Design the layer that a rotary target sputters away to form indium-tin-oxide film; the film needs 90% indium to 10% tin by weight, 99.99% pure. It surrounds a nickel-plated steel tube 133 mm in diameter, between two fixed steel collars. From the first collar's inner face as datum, the second is at 514 mm. Both collars are 149 mm in diameter with 0.3 mm broken edges, and must not be cut when this part is finished. At least the middle 460 mm must allow 5.5 mm of wear with 2 mm left. The layer may weigh 17 kg and reach 165 mm in diameter. It passes 2 kW of heat to the tube, which reaches 69 C under the plasma, and its surface must stay under 80 C. Yearly need: 200.

The film fixes the metal: In90Sn10, 99.99% pure. A finished sleeve with a 133 mm bore cannot pass 149 mm collars, so I pour it in place, by gravity, in a reusable upright mould. The melt bonds to the nickel, which gives heat a direct path, and the face has no joints.

Wear and remainder need at least 7.5 mm of wall, or 148 mm diameter. I choose 150 mm, an 8.5 mm wall. That also stands 0.5 mm above the collars, so the casting can be turned to size without touching them. It weighs 1.94 l × 7.3 = 14.2 kg; filling the 165 mm allowed would take 28 kg.

The sleeve fills the full 514 mm, leaving no pocket at the collars. A 0.8 mm chamfer at each end comes down to 148.4 mm, where the collar's broken edge begins. Heat drops about 2 C through the wall, so the surface should reach about 71 C, if the bond has no voids.

The model, in CadQuery:

```python
"""Sleeve."""

import cadquery as cq

LENGTH = 570
EDGE = 0.3  # broken edges
TUBE_D = 133
STUB_L = 20
BAND_D = 149
BAND_W = 8
SLEEVE_AT = STUB_L + BAND_W
SLEEVE_D = 150
SLEEVE_L = LENGTH - 2 * SLEEVE_AT
SLEEVE_CHAMFER = (SLEEVE_D - BAND_D) / 2 + EDGE  # meets the band's edge in a fine vee

result = (
    cq.Workplane("XY")
    .circle(SLEEVE_D / 2)
    .extrude(SLEEVE_L)
    .faces("<Z or >Z")
    .edges()
    .chamfer(SLEEVE_CHAMFER)
    .cut(cq.Workplane("XY").circle(TUBE_D / 2).extrude(SLEEVE_L))
)
```
